Each leg of a pallet stacker rests on two rollers in a rocking frame. Two of these parts, one on each side of the rollers, make that frame. 1,200 are needed a year.
- The pivot pin is 19.92 mm in diameter. The roller axles are 19.98 mm, 50 mm ahead of and behind the pivot and 10 mm below it.
- The rollers are 74 mm in diameter. With bearings and shims they need 72 mm between the two parts; the leg's cheeks are 90 mm apart.
- Each axle ends flush with the parts' outer faces and has a 4 mm cross hole 4 mm from each end. It must neither turn nor slide.
- Each roller carries 3.7 kN. The frame rocks 4 degrees each way.
- Stay 10 mm off the floor when rocked, and within 35 mm above the pivot.
- Indoors, with a drink spilled on the floor now and then.

Between the rollers' 72 mm and the cheeks there are 9 mm on each side. An 8 mm plate fills this and leaves 1 mm to rock freely. It is S355, laser-cut, with its three 20 mm holes reamed in a jig so that both rollers stand parallel, then zinc-plated against spills.

The outline is a 36 mm high bar round the axle holes, with a hump over the higher pivot. Each axle puts 1.85 kN on one link, so the pivot section sees 1.85 x 50 = 93 N m. With the hole taken out, that gives about 33 MPa.

A 4 mm hole runs down through the plate's edge at each axle, in line with the axle's own cross hole. A spring pin there stops both turning and sliding, and adds no width. Rounded ends keep about 15 mm off the floor at full rock.

CAD program (build123d, mm):

```python
"""Bogie link."""

from functools import cache
from build123d import *

PIVOT_Z = 47
TANDEM = 50
AXLE = 20
LOAD_ROLLER = 74
LINK_T = 8
SUB = Mode.SUBTRACT
BOTH = (-1, 1)
X = Vector(1, 0, 0)
Y = Vector(0, 1, 0)
ON_BASE = (Align.CENTER, Align.CENTER, Align.MIN)


def grid(dx, dy, about=(0, 0)):
    """The corners of a rectangle, or the ends of a line."""
    return sorted({(about[0] + i * dx / 2, about[1] + j * dy / 2) for i in BOTH for j in BOTH})


def outline(*corners, mode=Mode.ADD):
    """A polygon in the sketch at hand; a corner's third number is its radius."""
    points = [c[:2] for c in corners]
    if sum(a[0] * b[1] - a[1] * b[0] for a, b in zip(points, points[1:] + points[:1])) < 0:
        points.reverse()
    with BuildSketch() as shape:
        Polygon(*points, align=None)
        for x, y, r in [c for c in corners if len(c) == 3]:
            fillet(shape.vertices().sort_by_distance((x, y, 0))[0], r)
    add(shape.sketch, mode=mode)


def mirrored(*corners, axis=0):
    """Half an outline followed by its mirror image, in which coordinate number axis changes sign."""
    return [*corners, *[tuple(-v if k == axis else v for k, v in enumerate(c)) for c in reversed(corners)]]


def holes(d, points):
    with Locations(*points):
        Circle(d / 2, mode=SUB)


def rod(d, z0, z1, points=((0, 0),), mode=Mode.ADD, on=Location()):
    """Round bars from z0 to z1 of the frame on, in the part at hand."""
    with Locations(*[on * Pos(x, y, min(z0, z1)) for x, y in points]):
        Cylinder(d / 2, abs(z1 - z0), align=ON_BASE, mode=mode)


def bore(d, z0, z1, points=((0, 0),), on=Location()):
    rod(d, z0, z1, points, SUB, on)


def aim(point, axis, x_dir=None):
    """A place whose z runs along axis."""
    return Location(Plane(origin=point, x_dir=x_dir, z_dir=axis))


@cache
def make_bogie_link():
    drop = LOAD_ROLLER / 2 - PIVOT_Z
    with BuildPart() as link:
        with BuildSketch():
            outline(*mirrored((TANDEM + 20, drop - 18, 16), (TANDEM + 20, drop + 18, 16), (30, drop + 18), (12, 22, 12)))
            holes(AXLE, [(0, 0), (-TANDEM, drop), (TANDEM, drop)])
        extrude(amount=LINK_T)
        bore(4, -20, 20, grid(2 * TANDEM, 0), aim((0, drop, LINK_T / 2), Y, X))
    return link.part


result = make_bogie_link()
```
